- Sits hidden inside a hollow sheet-steel door and gives thread to the screws of two fittings on its outside: a slam latch, and the arm that works a safety valve.
- Datum: lower front corner of the door, x toward the hinges, y up.
- Latch screws, M5: x 18 and 48, y 311 and 359.
- Arm screws, M5: x 18 and 48, y 15.
- The outer sheet is 1.5 thick. Its flanges fold in along the front and lower edges, and the bends' inner radii end 3 from each edge.
- Depth inside the door: 25. The front edge is straight up to y 435.
- Load: about 200 N of seal pressure pulling at the latch, plus slamming.
- The inside cannot be reached after welding.
- Make 150 a year.

An M5 thread in the 1.5 sheet would have less than two turns. Loose nuts are out, since nobody can reach behind. So the threads go into a bar welded to the back of the sheet before the door is closed.

S235 flat, 60 x 6, is sawn to 420. Six millimetres gives 7.5 turns of thread, more than the screw's own diameter in depth. The width covers both screw columns, with 15 of metal from each line to the bar's edge.

One bar serves both fittings. It keeps latch and arm in a fixed relation, which the safety valve's setting depends on, and spreads a slam along the door's front edge. It starts 3 from the front and lower edges, just where the bend radii end, so it lies flat. It stops at y 423, before the straight front edge ends. The six holes are drilled and tapped M5.

CAD program (CadQuery, mm):

```python
"""Latch bar."""

import cadquery as cq

THIN = 1.5
PLATE = 6
DOOR_Y = 54
DOOR_Z = 865
LATCH_BAR_W = 60
LATCH_BAR_L = 420
LATCH_Z = 1200
LATCH_SCREW_YS = (72, 102)
LATCH_SCREWS = [(y, z) for y in LATCH_SCREW_YS for z in (-24, 24)]
STRIKER_SCREWS = [(y, 880) for y in LATCH_SCREW_YS]
M5 = (5, 0.8)


def door_screws():
    """The screws of latch and striker, in the door's frame."""
    return [(y - DOOR_Y, z - DOOR_Z) for y, z in [*((y, LATCH_Z + z) for y, z in LATCH_SCREWS), *STRIKER_SCREWS]]


edge = 2 * THIN
result = (
    cq.Workplane("XY", origin=(edge, edge, 0))
    .box(LATCH_BAR_W, LATCH_BAR_L, PLATE, centered=False)
    .faces(">Z")
    .workplane(origin=(0, 0, 0))
    .pushPoints(door_screws())
    .hole(M5[0])
)
```
